Elbow of a welding robot: it joins J3 to the forearm's roll axis J4. 400 a year.

Datum: J3's axis (y) at mid-plane; x rearward, y toward the lower arm, z up.
- J3 reducer: flange 159, seat y 34, pilot 135, twelve M6 on 147.
- Motor adapter: y −30, spigot 104, four M6 on 146.
- J4 gear, axis z 200: turning flange 142, x −264 to −238; fixed end seats at x −214, pilot 110, eight M5 on 96. A 72 mm bearing passes through behind it. A steel clamp ring, 116 × 76 × 4, lies under the screws' heads at x −200.
- J4 motor plate: x −92, spigot 124, six M5 on 141. Its belt cover, 158 round J4's axis, comes off rearward.
- Feeder bracket: x 100, y 6, z 32, four M8 at 36 × 46. Its shelf: underside z 116, from x 20 rearward, y up to 38.
- Two bumpers 38 × 24 × 40, one M6 each, ends at radius 114, 58° and 178° from +x, y 53; 26 kN.
- Conduit grommet, hole 40: x −124, z 82.
- Plug cover: two M4, y −93, z 100, x −204 and −76.
- Gauge pin 6: x −14, z −113.
- Gauge blade 4, for J4's zero: top of the barrel's front face, x −262.
- User's fittings: four M6, z 283, x −222 and −150, y ±30.

J3: 960 N m peak, runs in grease.

Two crossing bores, a web between them and lugs in odd directions make this a casting. The shoulder lifts it, so it is A356-T6, sand cast on its side with a core through the barrel. Sides have 1.5° of draft and seats 3 mm of stock. It is milled from four sides.

- **Barrel:** 158 outside. The gear's flange turns in a 146 bore, which leaves 6 mm of wall.
- **Wall behind the gear:** 14 mm thick, for the eight M5. Its 76 mm hole lets the 72 mm bearing through.
- **J3 boss:** 186 at the mid-plane, with about 10 mm of wall round the 163 bore at its face.
- **Web:** 76 wide at its rim for stiffness, pocketed from both sides to a 14 mm skin. The conduit's hole lies in that skin.
- **Bumper lugs:** buttressed back into the boss, since 26 kN pushes them round the axis. That puts about 100 MPa in the upper one. T6 yields at 165, but as-cast A356 at about 85, so the heat treatment can't be left out.

A drilled way in the boss, closed by a flush M10 plug, takes J3's grease.

CAD program (build123d, mm):

```python
"""Elbow housing."""

import math
from functools import cache
from typing import NamedTuple
from build123d import *

METRIC = {3: (0.5, 3.4, 5.5, 2.5, 6), 4: (0.7, 4.5, 7, 3, 8), 5: (0.8, 5.5, 8.5, 4, 9.5), 6: (1, 6.6, 10, 5, 11),
          8: (1.25, 9, 13, 6, 14.5), 10: (1.5, 11, 16, 8, 17.5), 12: (1.75, 13.5, 18, 10, 20)}
WAYS = {"+X": (1, 0, 0), "-X": (-1, 0, 0), "+Y": (0, 1, 0), "-Y": (0, -1, 0), "+Z": (0, 0, 1), "-Z": (0, 0, -1)}


class Bolts(NamedTuple):
    """A set of screws: thread, length, the thickness that they clamp, and where they stand on their face."""
    d: int
    length: float
    grip: float
    spots: list

    @property
    def pitch(self):
        return METRIC[self.d][0]

    @property
    def tap_drill(self):
        return math.floor((self.d - self.pitch) * 10 + 0.51) / 10

    @property
    def thread(self):
        return math.ceil(2 * (self.length - self.grip + 1.6 * self.pitch)) / 2

    @property
    def drilled(self):
        return self.thread + math.ceil(4 * self.pitch) / 2


class Rim(NamedTuple):
    """The outer edge of a round face: its diameter there, and the angles between which it stands free."""
    face: Plane
    d: float
    start: int = 0
    end: int = 360


def polar(radius, angle):
    return radius * math.cos(math.radians(angle)), radius * math.sin(math.radians(angle))


def ring(count, circle, first=0.0):
    """Evenly spaced spots on a pitch circle."""
    return [polar(circle / 2, first + k * 360 / count) for k in range(count)]


def grid(across, up):
    """The four corners of a rectangle."""
    return [(u * across / 2, v * up / 2) for u, v in ((1, 1), (-1, 1), (-1, -1), (1, -1))]


def drawn_in(high, draft):
    """What draft takes off one side over a height."""
    return high * math.tan(math.radians(draft))


def facing(way, x=0.0, y=0.0, z=0.0):
    """The plane of a face that looks along an axis."""
    return Plane((x, y, z), x_dir=(0, 1, 0) if way[1] == "X" else (1, 0, 0), z_dir=WAYS[way])


def sideways(x, y, z, angle, draft=0.0):
    """The plane of a face that looks across y, at an angle from +x toward +z; draft leans it toward +y."""
    (u, v), (out, lean) = polar(1, angle), polar(1, draft)
    return Plane((x, y, z), x_dir=(-v, 0, u), z_dir=(u * out, lean, v * out))


ELBOW_RISE = 200
LEAD_IN = 0.5  # chamfer at every mouth and shaft end
EDGE_BREAK = 0.5  # on the cut edges that a hand meets, where a casting is too large for the tumbler
STOCK = 3  # on a casting's machined faces
DRAFT = 1.5
NOTCH_LONG = 10
ZERO_PIN, ZERO_SMALL, ZERO_DEEP = 6, 4, 8  # the arm's pin; the wrist's pin and the blade; depth
SPARE_THREAD = Bolts(6, 10, 0, [(0, 0)])  # for the user's fittings
CLAMP_RING = 4
J3_CASE = Bolts(6, 30, 16, ring(12, 147, 15))
J3_OUTPUT = Bolts(10, 40, 17 + CLAMP_RING, ring(8, 84, 22.5))


class Cycloidal(NamedTuple):
    """Lengths run from the case's mounting face: back into the housing, front to the case's lip, output to the carrier's face."""
    flange: int
    pilot: int
    carrier: int
    bore: int
    back: int
    front: int
    output: int
    case: Bolts
    out: Bolts
    ratio: float


RV_42N = Cycloidal(159, 135, 110, 38, 24, 34, 41, J3_CASE, J3_OUTPUT, 126)
J4_OUTPUT = Bolts(5, 40, 26, ring(12, 132, 15))
J4_FIXED = Bolts(5, 30, 14 + CLAMP_RING, ring(8, 96, 22.5))


class StrainWave(NamedTuple):
    """Hat type. Lengths run from the flexspline's mounting face: back for the pilot of its cover, if it has one, high to the circular spline's face, hub to the input's end."""
    flange: int
    pilot: int
    spline: int
    cup: int
    bore: int
    shaft: int
    back: int
    high: int
    hub: int
    outer: Bolts
    inner: Bolts
    ratio: int


WAVE_32 = StrainWave(142, 118, 110, 81, 46, 56, 4, 50, 76, J4_OUTPUT, J4_FIXED, 50)  # the large-bore type of through-arm welders
B6811 = (55, 72, 9)


class Bumper(NamedTuple):
    """A polyurethane block on a steel foot."""
    wide: int
    deep: int
    high: int
    screws: Bolts


J3_BUMPER = Bumper(38, 24, 40, Bolts(6, 16, 6, [(0, 0)]))
GREASE_PORT = Bolts(10, 10, 0, [(0, 0)])
CONDUIT_HOLE = 40
J3_DOG_R = 114
J3_DOG_ANGLE = -97
J3_ZERO = polar(J3_DOG_R, J3_DOG_ANGLE)
ELBOW_BOSS, BARREL_D, BARREL_ROOM = 186, 158, 140
BARREL_FRONT, BARREL_REAR = -262, -92
WEB_WIDE, WEB_SKIN, WEB_EDGE = 76, 14, 10
WEB_OUTLINE = [(0, 0, 84), (-88, 128, -20), (-122, 170, 10), (-236, 170, 10), (-232, 130, 12)]  # x, z, radius
WEB_POCKET = [(-172, 100, 10), (-112, 52, 12), (-104, 98, 10)]
FAR_WEB_POCKET = [WEB_POCKET[0], (-123, 56, 8), (-106, 56, 8), WEB_POCKET[2]]  # it ends on the stop lug
WEB_FLOOR, WEB_HOLE_AT = facing("-Y", y=-WEB_SKIN / 2), (-124, 82)
BARREL_PADS, BARREL_PAD = (-222, -150), (40, 84, 83)  # length, width, height over the axis
ELBOW_SPARES = [facing("+Z", x, y, ELBOW_RISE + BARREL_PAD[2]) for x in BARREL_PADS for y in (-30, 30)]
ELBOW_STOPS = [sideways(x, 53, z, angle + 90 * way, DRAFT).offset(-J3_BUMPER.high) for angle, way in ((58, -1), (178, 1)) for x, z in [polar(J3_DOG_R, angle)]]  # the bumpers' seats
J3_LUGS = [[(way * x, y, 4) for x, y in ((-15, -4), (-13, -14), (76, -40), (36, -4))[::way]] for way in (-1, 1)]  # buttresses from the boss: along a seat, out of it, radius
LUG_RELIEF, LUG_RELIEF_D, LUG_RELIEF_LONG = [(-10, 128), (-10, 120), (31, 120), (46, 146)], 20, 70  # the upper one is milled back for the feeder's shelf and the J4 cover: the cutter's y, z
LUG_RELIEF_END = facing("+X", -25)
ELBOW_ZERO = facing("+Y", J3_ZERO[0], WEB_WIDE / 2, J3_ZERO[1])
ELBOW_J3 = facing("+Y", y=56)
ELBOW_J3_BORE = [(RV_42N.flange + 4, 22), (RV_42N.pilot, 47)]
J3_SEAT = ELBOW_J3.offset(-ELBOW_J3_BORE[0][1])
ELBOW_MOTOR = facing("-Y", y=-30)
ELBOW_MOTOR_BORE = [(104, 39)]
ELBOW_GREASE = Plane((0, -8, 0), x_dir=(0, 1, 0), z_dir=(1, 0, -1)).offset(ELBOW_BOSS / 2 - 1)
ADAPTER_D = 166
ADAPTER_THICK = 12
ADAPTER_SCREWS = Bolts(6, 25, ADAPTER_THICK, ring(4, 146))
ELBOW_FRONT = facing("-X", BARREL_FRONT, 0, ELBOW_RISE)
ELBOW_FRONT_BORE = [(WAVE_32.flange + 4, 34), (WAVE_32.spline, 48), (B6811[1] + 4, 62)]  # the J4 input tube passes the wall with its bearing on
ELBOW_WALL, ELBOW_WALL_FACE = facing("+X", BARREL_FRONT + ELBOW_FRONT_BORE[2][1], 0, ELBOW_RISE), 117
ELBOW_REAR = facing("+X", BARREL_REAR, 0, ELBOW_RISE)
ELBOW_REAR_BORE = [(124, 20)]
BOSS_RIMS = [Rim(face, ELBOW_BOSS - 2 * drawn_in(abs(face.origin.Y), DRAFT), *free) for face, *free in ((ELBOW_J3, -70, 195), (ELBOW_MOTOR, -150, 95))]
BARREL_RIMS = [Rim(ELBOW_FRONT, BARREL_D), Rim(ELBOW_REAR, BARREL_D, -15, 230)]
ELBOW_BRACKET, ELBOW_BRACKET_PAD = facing("+X", 100, 6, 32), (66, 76)
BRACKET_FOOT = Bolts(8, 25, 8, grid(36, 46))
ELBOW_POSTS, POST_D = [facing("-Y", x, -93, 100) for x in (-204, -76)], 16
PLUG_COVER_THICK = 1.5
PLUG_COVER_SCREW = Bolts(4, 10, PLUG_COVER_THICK, [(0, 0)])
J4_PLATE_SCREWS = Bolts(5, 16, 6, ring(6, 141, 30))
BARREL_ZERO = (0, 1 - BARREL_D / 2)


def wrap(circles, inset=0.0):
    """The outline that runs anticlockwise round circles (x, y, radius), moved in by inset."""
    discs = [(Vector(x, y), r - inset) for x, y, r in circles]
    pairs = list(zip(discs, discs[1:] + discs[:1]))
    normals = [math.degrees(math.atan2((b - a).Y, (b - a).X) - math.acos((ra - rb) / (b - a).length)) for (a, ra), (b, rb) in pairs]
    edges = []
    for k, ((a, ra), (b, rb)) in enumerate(pairs):
        start, end = normals[k - 1], normals[k]
        sweep = (end - start) % 360 if ra > 0 else -((start - end) % 360)
        edges.append(Edge.make_three_point_arc(*(a + Vector(polar(ra, start + sweep * f)) for f in (0, 0.5, 1))))
        edges.append(Edge.make_line(a + Vector(polar(ra, end)), b + Vector(polar(rb, end))))
    return Face(Wire(edges))


def pad(wide, high, corner):
    """A rectangle with round corners."""
    return wrap([(x, y, corner) for x, y in grid(wide - 2 * corner, high - 2 * corner)])


def disc(d):
    return Face(Wire.make_circle(d / 2))


def drafted(outline, plane, high, edge=0.0, draft=DRAFT):
    """An outline on a plane, drawn up with draft; edge rounds its top."""
    solid = Solid.extrude_taper(outline, (0, 0, high), draft)
    if edge:
        solid = solid.fillet(edge, solid.faces().sort_by(Axis.Z)[-1].edges())
    return plane * solid


def parted(outline, plane, above, below, edge=0.0):
    """An outline on the parting plane, drawn out to both sides with draft."""
    return drafted(outline, plane, above, edge).fuse(drafted(outline, Plane.XY, below, edge).mirror(Plane.XY).moved(plane.location))


def broken(section, edge=LEAD_IN):
    """A turned section (diameter, z), listed anticlockwise, as (radius, z) with its square outer corners chamfered."""
    corners, out = [Vector(d / 2, z) for d, z in section], []
    for a, b, c in zip(corners[-1:] + corners, corners, corners[1:] + corners[:1]):
        before, after = b - a, c - b
        size = min(edge, 0.4 * before.length, 0.4 * after.length)
        if edge and b.X > 0 and before.normalized().cross(after.normalized()).Z > 0.95:
            out += [b - before.normalized() * size, b + after.normalized() * size]
        else:
            out.append(b)
    return [(p.X, p.Y) for p in out]


def revolved(section, edge=LEAD_IN):
    """The solid of a turned section, about z."""
    return Solid.revolve(Face(Wire.make_polygon([(r, 0, z) for r, z in broken(section, edge)])), 360, Axis.Z)


def hollow(steps, mouth=LEAD_IN):
    """The room of a stepped bore (diameter, depth) under z = 0, with a lead-in at each step."""
    section, top = [(0, 0)], 0
    for d, depth in steps:
        section += [(d + 2 * mouth, -top), (d, -top - mouth), (d, -depth)] if mouth else [(d, -top), (d, -depth)]
        top = depth
    return revolved(section + [(0, -top)], 0)


def faced(outline, over=3 * STOCK):
    """Takes the stock off a face."""
    add(Solid.extrude(outline, (0, 0, over)), mode=Mode.SUBTRACT)


def eased(*rims):
    """Breaks the outer edges of round faces."""
    for face, d, start, end in rims:
        corner = Face(Wire.make_polygon([(d / 2 + u * EDGE_BREAK, 0, w * EDGE_BREAK) for u, w in ((-2, 1), (1, -2), (1, 1))]))
        add(face * Solid.revolve(corner, end - start, Axis.Z).rotate(Axis.Z, start), mode=Mode.SUBTRACT)


def bored(steps, mouth=LEAD_IN):
    add(hollow(steps, mouth), mode=Mode.SUBTRACT)


def drilled(spots, d, depth):
    with Locations(*spots):
        bored([(d, depth)], 0)


def cleared(bolts, depth, sunk=0.0):
    """Clearance holes; sunk is the depth of their counterbores."""
    _, hole, _, _, counterbore = METRIC[bolts.d]
    with Locations(*bolts.spots):
        bored([(counterbore, sunk), (hole, depth)] if sunk else [(hole, depth)], 0)


def tapped(bolts, through=0.0):
    """Tapped holes, blind with the drill's run-on, or through a wall."""
    with Locations(*bolts.spots):
        bored([(bolts.d, through)] if through else [(bolts.d, bolts.thread), (bolts.tap_drill, bolts.drilled)], 0)


def zero_notch(spot, deep):
    """For the gauge blade; it runs out along y, away from the axis."""
    x, y = spot
    add(Solid.extrude(wrap([(x, y + math.copysign(out, y), ZERO_SMALL / 2) for out in (0, NOTCH_LONG)]), (0, 0, -deep)), mode=Mode.SUBTRACT)


def stop_lug(seat, size, circles):
    """The lug behind a bumper's seat, drawn up from the parting at y = 0."""
    x, y, z = seat.origin
    foot = Plane((x, 0, z), x_dir=seat.x_dir, z_dir=WAYS["+Y"])
    return drafted(Pos(0, y * math.tan(math.radians(DRAFT))) * wrap(circles), foot, y + size.deep / 2 + 1)


def grease_way(d, deep):
    """A drilled way whose mouth is tapped for a flush plug."""
    way, thread = d - GREASE_PORT.pitch, GREASE_PORT.thread
    add(revolved([(0, 2), (d, 2), (d, -thread), (way, -thread), (way, -deep), (0, -deep - 0.3 * way)], 0), mode=Mode.SUBTRACT)


@cache
def elbow_skin():
    middle, long, (pad_long, pad_wide, pad_high) = facing("-Y"), BARREL_REAR - BARREL_FRONT + 2 * STOCK, BARREL_PAD
    with BuildPart() as skin:
        add(parted(wrap(WEB_OUTLINE), middle, WEB_WIDE / 2, WEB_WIDE / 2, WEB_EDGE))
        with BuildSketch(ELBOW_FRONT.offset(STOCK)):
            Circle(BARREL_D / 2)
        extrude(amount=-long)
        fillet(skin.edges(Select.NEW), WEB_EDGE)
        add(parted(disc(ELBOW_BOSS), middle, STOCK - ELBOW_MOTOR.origin.Y, ELBOW_J3.origin.Y + STOCK))
        fillet(skin.edges(Select.NEW), 7)
        for side, outline in ((1, FAR_WEB_POCKET), (-1, WEB_POCKET)):
            pocket = drafted(wrap(outline, -1), Plane.XY, WEB_WIDE / 2 + 12 - WEB_SKIN / 2, 4, 2).moved(Pos(0, 0, -WEB_WIDE / 2 - 12))
            add(middle * (pocket if side > 0 else pocket.mirror(Plane.XY)), mode=Mode.SUBTRACT)
        for x in BARREL_PADS:
            add(parted(pad(pad_long, pad_high, 5), facing("-Y", x, 0, ELBOW_RISE + pad_high / 2), pad_wide / 2, pad_wide / 2, 4))
        x, y, z = ELBOW_BRACKET.origin
        add(parted(pad(60, ELBOW_BRACKET_PAD[1], 6), facing("-Y", x + STOCK - 29, 0, z), ELBOW_BRACKET_PAD[0] / 2 - y, ELBOW_BRACKET_PAD[0] / 2 + y, 3))
        for post in ELBOW_POSTS:
            add(drafted(disc(POST_D + 4), facing("-Y", post.origin.X, 0, post.origin.Z), STOCK - post.origin.Y))
        for stop, outline in zip(ELBOW_STOPS, J3_LUGS):
            add(stop_lug(stop, J3_BUMPER, outline))
        add(drafted(wrap([(J3_ZERO[0] * out, -J3_ZERO[1] * out, r) for out, r in ((1, 9), (0.7, 14))]), facing("+Y"), ELBOW_ZERO.origin.Y, 2))
    return skin.part


def barrel_room():
    """The core through the barrel, with stock in its bores."""
    (front, ring_deep), (seat, seat_deep), (shaft, wall_deep) = ELBOW_FRONT_BORE
    (mouth, collar), long, less = ELBOW_REAR_BORE[0], BARREL_REAR - BARREL_FRONT, 2 * STOCK
    section = [(0, -long - 10), (mouth - less, -long - 10), (mouth - less, collar - long - 4), (BARREL_ROOM, collar - long + 4), (BARREL_ROOM, -wall_deep - STOCK - 8),
               (BARREL_ROOM - 16, -wall_deep - STOCK), (shaft - less, -wall_deep - STOCK), (shaft - less, STOCK - seat_deep), (seat - less, STOCK - seat_deep),
               (seat - less, STOCK - ring_deep), (front - less, STOCK - ring_deep), (front - less, 10), (0, 10)]
    return ELBOW_FRONT * revolved(section, 0)


ELBOW_GREASE_DEEP = (ELBOW_BOSS - ELBOW_MOTOR_BORE[0][0]) / 2 + 1

with BuildPart() as elbow:
    add(elbow_skin())
    add(barrel_room(), mode=Mode.SUBTRACT)
    with Locations(ELBOW_J3):
        faced(disc(ELBOW_BOSS + 4), J3_BUMPER.deep)
        bored(ELBOW_J3_BORE)
    with Locations(J3_SEAT):
        tapped(J3_CASE)
    with Locations(ELBOW_MOTOR):
        faced(disc(ADAPTER_D + 24))
        bored(ELBOW_MOTOR_BORE)
        tapped(ADAPTER_SCREWS)
    with Locations(ELBOW_GREASE):
        grease_way(GREASE_PORT.d, ELBOW_GREASE_DEEP)
    with Locations(WEB_FLOOR):
        drilled([WEB_HOLE_AT], CONDUIT_HOLE, WEB_SKIN)
    with Locations(*ELBOW_POSTS):
        faced(disc(POST_D + 6))
        tapped(PLUG_COVER_SCREW)
    with Locations(ELBOW_FRONT):
        faced(disc(BARREL_D + 4))
        bored(ELBOW_FRONT_BORE)
        zero_notch(BARREL_ZERO, ZERO_DEEP)
    with Locations(ELBOW_REAR):
        faced(disc(BARREL_D + 4))
        bored(ELBOW_REAR_BORE)
        tapped(J4_PLATE_SCREWS)
    with Locations(ELBOW_WALL):
        faced(disc(ELBOW_WALL_FACE))
        cleared(J4_FIXED, J4_FIXED.grip - CLAMP_RING)
    with Locations(ELBOW_BRACKET):
        faced(pad(ELBOW_BRACKET_PAD[0] + 4, ELBOW_BRACKET_PAD[1] + 4, 2))
        tapped(BRACKET_FOOT)
    with Locations(LUG_RELIEF_END):
        faced(wrap([(y, z, LUG_RELIEF_D / 2) for y, z in LUG_RELIEF]), LUG_RELIEF_LONG)
    with Locations(*ELBOW_STOPS):
        tapped(J3_BUMPER.screws)
    with Locations(ELBOW_ZERO):
        bored([(ZERO_PIN, ELBOW_ZERO.origin.Y)], 0)
    with Locations(*ELBOW_SPARES):
        tapped(SPARE_THREAD)
    eased(*BOSS_RIMS, *BARREL_RIMS)

result = elbow.part
```
